- Guards and seals the wrist's belt drive on one side of a robot forearm.
- Datum: forearm axis along y, with the wrist's bend axis at y = −435. Outward is −x.
- Seat at x = −47, from the rounded tip (R46 about the bend axis) to y = −193, where it is 116 mm high.
- Seven M3 threads at (y, z): (−476, 0), (−404, ±42), (−307, ±46.5), (−213, ±51). Gasket squeezed to 0.8 mm.
- On the bend axis: a Ø70 reducer with screw heads out to x = −64, and a Ø30 pulley out to −77.
- At y = −300: a second Ø30 pulley out to −72, and a motor plate 46 long by 70 high, with screw heads out to −63. A belt joins the pulleys.
- The forearm must pass a 160 mm opening, so nothing may lie beyond x = −100.
- Hosed down. 1,200 a year.

Only the belt drive needs depth, so the cover stays low and rises locally. The low part follows the forearm's rounded side out to x = −57. Over reducer, belt and motor plate stands a long blister of 41.5 mm radius, out to x = −83. With a 3.6 mm wall, that leaves 2.4 mm to the outer pulley.

Sand casting in A356 gives this shape in one piece, drawn toward the joint. The blister's top edge is rounded by 20 mm, so it does not catch on a door frame.

The joint face is milled, and so is a Ø72 recess round the reducer. The recess is needed because the boss of the front screw would otherwise touch the reducer. The seven screw heads sink to x = −51.5 in Ø6.2 holes, with 3.7 mm under them. The cover is tumbled and painted.

The model, in build123d:

```python
"""Forearm belt cover."""

import math
from functools import cache
from typing import NamedTuple
from build123d import *

FOREARM = 435
CENTRE, SIDES = ((0, 0),), ("+X", "-X")
AXIS_5 = (-FOREARM, 0)
STOCK = 2  # left on cast faces that are machined
DRAFT = 1.2  # castings swell by this angle toward their parting
COVER_WALL = 3.6
LEAD_IN = 0.5
GASKET_GAP = 0.8
GROOVE = 2
PITCH = {3: 0.5, 4: 0.7, 5: 0.8, 6: 1, 8: 1.25, 10: 1.5, 12: 1.5, 16: 1.5}
CLEAR = {3: 3.4, 4: 4.5, 5: 5.5, 6: 6.6, 8: 9, 10: 11}
DRILL_POINT = 140


class Reducer(NamedTuple):
    """Housed strain-wave unit: output face on z = 0, input toward +z."""
    size: int  # pitch diameter of the gear, in tenths of an inch
    output: int
    proud: float
    race: int  # pitch diameter of the crossed rollers
    body: int
    flange: int
    flange_z: tuple
    length: float
    pilot: tuple  # diameter, height
    case_ring: tuple  # count, circle, screw
    output_ring: tuple
    thread: int
    shaft: int
    bore: int
    shaft_end: float
    recess: tuple  # diameter and depth, in the output face
    ratio: int
    dowel: tuple = ()  # in the output face: diameter, length, radius, and the length of its head
    input_ring: tuple = ()  # in the end of a hollow shaft
    spigot: int = 0  # the case is turned down to this at both ends, beyond its gear


REDUCER_2 = Reducer(32, 90, 4, 111, 122, 142, (35, 45), 45, (80, 4), (12, 132, 5), (8, 55, 10), 16, 32, 19, 50, (26, 5), 100, (6, 16, 33, 8))
REDUCER_3 = Reducer(25, 67, 5, 67, 86, 107, (26, 36), 36, (60, 4), (10, 96, 5), (8, 42, 8), 12, 14, 0, 61, (20, 4), 80, (4, 12, 25, 5))
REDUCER_4 = Reducer(20, 56, 4, 70, 78, 90, (18, 28), 28, (50, 3), (12, 84, 3), (8, 42, 5), 9, 32, 21, 44, (34, 2), 50, (4, 10, 21, 5), (6, 27, 3))
REDUCER_5 = Reducer(20, 45, 4, 50, 70, 70, (9, 26), 28, (24, 1.5), (12, 64, 3), (8, 25, 4), 13, 8, 0, 42, (10, 2), 80, (3, 8, 17, 3), spigot=56)
LINK_CROWN = 4.5
LINK_EDGE = 6
FOREARM_SIDE = ((*AXIS_5, 49.5), (-200, -21, 40), (-60, -45, 16), (-60, 45, 16), (-200, 21, 40))
FOREARM_X = 57
FORK_X = 47
FORK_FLOOR = 44
COVER_END = -193
FOREARM_COVER_SPOTS = ((-476, 0), *((y, s * z) for y, z in ((-404, 42), (-307, 46.5), (-213, 51)) for s in (1, -1)))
FIXING_SPOTS = ((-350, 20), (-350, -20))
BLISTER_R, BLISTER_X, BLISTER_END, BLISTER_EDGE = 41.5, -83, -284, 20  # over reducer 5 and its belt
FORK_TIE = (-358, -8)
COIL_X = 54.4
COIL_R = 34
BEND_FACE = -35
WAYS = {"X": Vector(1, 0, 0), "Y": Vector(0, 1, 0), "Z": Vector(0, 0, 1)}
CUT, KEEP = Mode.SUBTRACT, Mode.INTERSECT


def sign(side):
    return -1 if side[0] == "-" else 1


def way(side):
    return WAYS[side[-1]] * sign(side)


def point(side, at, spot=(0, 0)):
    """A spot is (y, z) across X, (x, z) across Y and (x, y) across Z."""
    u, v = spot
    return Vector({"X": (at, u, v), "Y": (u, at, v), "Z": (u, v, at)}[side[-1]])


def level(axis, at):
    return {"X": Plane.YZ.offset(at), "Y": Plane.XZ.offset(-at), "Z": Plane.XY.offset(at)}[axis[-1]]


def stand(side, at, spot=(0, 0), turn=0):
    """The place of a piece whose z looks toward that side."""
    return Plane(point(side, at, spot), WAYS["Y" if side[-1] == "X" else "X"], way(side)).location * Rot(0, 0, turn)


def polar(r, angle, about=(0, 0)):
    return about[0] + r * math.cos(math.radians(angle)), about[1] + r * math.sin(math.radians(angle))


def ring(count, circle, about=(0, 0), first=0.5):
    return tuple(polar(circle / 2, (k + first) * 360 / count, about) for k in range(count))


def oblong(u0, u1, v0, v1, r):
    return (u0 + r, v0 + r, r), (u1 - r, v0 + r, r), (u1 - r, v1 - r, r), (u0 + r, v1 - r, r)


def outline(corners, inset=0):
    """The face inside straight lines that touch the round corners (u, v, radius), listed anticlockwise."""
    rounds = [(Vector(u, v), r - inset) for u, v, r in corners]
    pairs = list(zip(rounds, rounds[1:] + rounds[:1]))
    normals = [math.atan2((b - a).Y, (b - a).X) - math.acos((ra - rb) / (b - a).length) for (a, ra), (b, rb) in pairs]

    def on(corner, angle):
        return corner[0] + Vector(math.cos(angle), math.sin(angle)) * corner[1]

    edges = []
    for k, (corner, following) in enumerate(pairs):
        hand = math.copysign(1, corner[1])
        turn = hand * (hand * (normals[k] - normals[k - 1]) % math.tau)
        edges.append(Edge.make_three_point_arc(*(on(corner, normals[k - 1] + turn * f) for f in (0, 0.5, 1))))
        edges.append(Edge.make_line(on(corner, normals[k]), on(following, normals[k])))
    face = Face(Wire(edges))
    return face if face.normal_at().Z > 0 else -face


def pad(axis, start, end, shape, mode=Mode.ADD, taper=0):
    """Extrudes a sketch, or an outline given by its corners, from start to end."""
    face = outline(shape) if isinstance(shape, tuple) else shape
    along = WAYS[axis] * math.copysign(1, end - start)
    faces = [f if f.normal_at().dot(along) > 0 else -f for f in (level(axis, start) * face).faces()]
    return extrude(faces, abs(end - start), taper=taper, mode=mode)


def boss(axis, start, end, d, spots=CENTRE, mode=Mode.ADD, taper=0):
    """Round bosses, or round holes; d holds at the start."""
    length, along = abs(end - start), WAYS[axis] * (end - start)
    planes = [Plane(point(axis, start, spot), z_dir=along) for spot in spots]
    top = d / 2 - length * math.tan(math.radians(taper))
    add([Solid.make_cone(d / 2, top, length, p) if taper else Solid.make_cylinder(d / 2, length, p) for p in planes], mode=mode)


def lofted(sections, ruled=False):
    """A solid through side views (x, corners, inset)."""
    return Solid.make_loft([(level("X", x) * outline(corners, inset)).outer_wire() for x, corners, inset in sections], ruled)


def crowned(corners, half, crown, edge):
    """A side view that holds at x = 0, falls away by the crown toward both flat sides, and has round edges."""
    body = lofted([(-half, corners, crown), (0, corners, 0), (half, corners, crown)])
    sides = body.faces().sort_by(Axis.X)
    return body.fillet(edge, sides[0].edges() + sides[-1].edges())


class Cut(NamedTuple):
    """One machined feature, from its mouth (at) to its floor (to); the tool comes from that side."""
    kind: str  # face, rim, pocket, flank, undercut, slot, seat, groove, fit, drill, ream, counterbore, countersink, tap, tap through
    name: str
    side: str
    at: float
    to: float
    d: float = 0
    spots: tuple = CENTRE
    shape: object = None  # of a face, rim, pocket, flank or undercut; an undercut's cutter has the diameter d, and goes in at the spot
    turn: float = 0  # about z
    width: float = GROOVE  # of a groove, whose mean diameter is d


class Bolts(NamedTuple):
    """A set of like screws, put in from that side; their heads bear at head, and the thread begins at joint."""
    link: str
    side: str
    head: float
    joint: float
    size: int
    length: int
    spots: tuple
    standard: str = "ISO4762"

    @property
    def kind(self):
        return f"{self.standard} M{self.size}x{self.length}"

    def tapped(self, name, through=None):
        if through is not None:
            return Cut("tap through", name, self.side, self.joint, through, self.size, self.spots)
        return Cut("tap", name, self.side, self.joint, self.head - sign(self.side) * (self.length + 1.6 * PITCH[self.size]), self.size, self.spots)

    def holes(self, name, side, at, to):
        return Cut("drill", name, side, at, to, CLEAR[self.size], self.spots)


def tap_drill(size):
    return round(size - PITCH[size] + 0.01, 1)


def drill_tip(d):
    return d / 2 / math.tan(math.radians(DRILL_POINT / 2))


def drilled_depth(cut):
    """How deep the drill's full diameter goes."""
    return abs(cut.at - cut.to) + (2 * PITCH[cut.d] if cut.kind == "tap" else {"tap through": 0.5, "ream": 1}.get(cut.kind, 0))


def cut_section(cut):
    r, depth = cut.d / 2, abs(cut.at - cut.to)
    if cut.kind == "fit":
        return [(0, 0), (r + LEAD_IN, 0), (r, -LEAD_IN), (r, -depth), (0, -depth)]
    if cut.kind == "groove":
        return [(r - cut.width / 2, 0), (r + cut.width / 2, 0), (r + cut.width / 2, -depth), (r - cut.width / 2, -depth)]
    if cut.kind == "countersink":
        return [(0, 0), (r, 0), (0, -r)]
    if cut.kind == "drill":
        return [(0, 0), (r, 0), (r, -depth), (0, -depth - drill_tip(cut.d))]
    if cut.kind in ("tap", "ream"):
        core, deep = tap_drill(cut.d) if cut.kind == "tap" else cut.d - 0.2, drilled_depth(cut)
        return [(0, 0), (r, 0), (r, -depth), (core / 2, -depth), (core / 2, -deep), (0, -deep - drill_tip(core))]
    return [(0, 0), (r, 0), (r, -depth), (0, -depth)]


def cut_face(cut):
    if cut.kind == "slot":
        return outline(tuple((*spot, cut.d / 2) for spot in cut.spots))
    return outline(cut.shape) if isinstance(cut.shape, tuple) else cut.shape


def cut_solids(cut):
    if cut.kind in ("face", "rim", "pocket", "flank", "undercut", "slot"):
        return [Solid.extrude(f, WAYS[cut.side[-1]] * (cut.to - cut.at)) for f in (level(cut.side, cut.at) * cut_face(cut)).faces()]
    tool = Solid.revolve(Face(Wire.make_polygon([(r, 0, z) for r, z in cut_section(cut)])), 360, Axis.Z)
    return [Rot(0, 0, cut.turn) * stand(cut.side, cut.at, spot) * tool for spot in cut.spots]


def machine(cuts):
    """Takes the features off the part that is being built, in their order."""
    for cut in cuts:
        add(cut_solids(cut), mode=CUT, clean=False)


def case_spots(unit, about=(0, 0)):
    return ring(*unit.case_ring[:2], about, 0 if unit in (REDUCER_2, REDUCER_3, REDUCER_4) else 0.5)


CASE_5 = Bolts("forearm", "-X", BEND_FACE - REDUCER_5.flange_z[1], -FORK_FLOOR, 3, 22, case_spots(REDUCER_5, AXIS_5))
FOREARM_COVERS = {s: Bolts("forearm", s, sign(s) * (FORK_X + 4.5), sign(s) * FORK_X, 3, 8, FOREARM_COVER_SPOTS) for s in SIDES}


def casting(skin, room, cuts):
    add(skin)
    add(room, mode=CUT)
    machine(cuts)


def handed(shape, side):
    return shape if side == "+X" else shape.mirror(Plane.YZ)


def other(side):
    return ("+" if side[0] == "-" else "-") + side[1]


FORK_INSET = LINK_CROWN * (FORK_X / FOREARM_X) ** 2  # of the side view, at the covers' seats


@cache
def forearm_form():
    return crowned(FOREARM_SIDE, FOREARM_X, LINK_CROWN, LINK_EDGE)


def forearm_window(rim, bosses=0):
    """The outline of a cover's seat, that far in from its edge."""
    with BuildSketch() as window:
        add(outline(FOREARM_SIDE, FORK_INSET + rim))
        add(outline(oblong(-520, COVER_END - rim, rim - 61, 61 - rim, 10)), mode=KEEP)
        if bosses:
            with Locations(*FOREARM_COVER_SPOTS):
                Circle(bosses / 2, mode=CUT)
    return window.sketch


def blister(inset):
    return outline(((*AXIS_5, BLISTER_R), (BLISTER_END, 0, BLISTER_R)), inset)


def coil_room(grow=0):
    return outline(((*AXIS_5, COIL_R), (FORK_TIE[0], 0, 11)), -grow)


@cache
def forearm_cover_skin(side):
    with BuildPart() as skin:
        add(forearm_form())
        pad("X", FORK_X - 1, 70, oblong(-520, COVER_END - 0.5, -100, 100, 5), KEEP, 2)
        if side == "-X":
            pad("X", FOREARM_X - 1, -BLISTER_X, blister(0), taper=DRAFT)
            fillet(skin.faces().sort_by(Axis.X)[-1].edges(), BLISTER_EDGE)
    return handed(skin.part, side)


@cache
def forearm_cover_room(side):
    with BuildPart() as room:
        pad("X", FORK_X - 2, FOREARM_X - COVER_WALL, forearm_window(5.5), taper=5)
        fillet(room.faces().sort_by(Axis.X)[-1].edges(), 2)
        boss("X", FOREARM_X, FORK_X - 3, 12, FOREARM_COVER_SPOTS, CUT, 4)
        if side == "-X":
            pad("X", FORK_X - 2, -BLISTER_X - COVER_WALL, blister(COVER_WALL), taper=DRAFT)
            fillet(room.faces().sort_by(Axis.X)[-1].edges(), BLISTER_EDGE - COVER_WALL)
            boss("X", -BLISTER_X, FORK_X - 3, 13, FOREARM_COVER_SPOTS[:3], CUT, DRAFT)
        else:
            boss("X", FOREARM_X, FORK_X - 3, 12, FIXING_SPOTS, CUT, 4)
            pad("X", FOREARM_X, COIL_X - STOCK, coil_room(-0.5), CUT)
    return handed(room.part, side)


def forearm_cover_cuts(side):
    s, bolts = sign(side), FOREARM_COVERS[side]
    cuts = [Cut("face", "joint face", other(side), s * (FORK_X - 2), s * (FORK_X + GASKET_GAP), shape=oblong(-485, COVER_END + 1, -60, 60, 1)),
            bolts.holes("screws", other(side), s * (FORK_X + GASKET_GAP), bolts.head + s)]
    if side == "-X":
        return [*cuts, Cut("seat", "room for reducer 5", "+X", -FORK_X - GASKET_GAP, CASE_5.head - 5, REDUCER_5.body + 2, (AXIS_5,)),
                Cut("counterbore", "screw heads", side, BLISTER_X, bolts.head, 6.2, bolts.spots)]
    return [*cuts, Cut("pocket", "room for the lead", "-X", COIL_X - STOCK - 1, COIL_X, shape=coil_room(0.5)),
            Cut("counterbore", "screw heads", side, FOREARM_X + 5, bolts.head, 7, bolts.spots),
            Cut("tap", "fixing points", side, FOREARM_X, FOREARM_X - 5.5, 4, FIXING_SPOTS), Cut("countersink", "fixing points", side, FOREARM_X, FOREARM_X - 3, 6, FIXING_SPOTS)]


@cache
def make_forearm_cover(side="+X"):
    with BuildPart() as cover:
        casting(forearm_cover_skin(side), forearm_cover_room(side), forearm_cover_cuts(side))
    return cover.part


result = make_forearm_cover('-X')
```
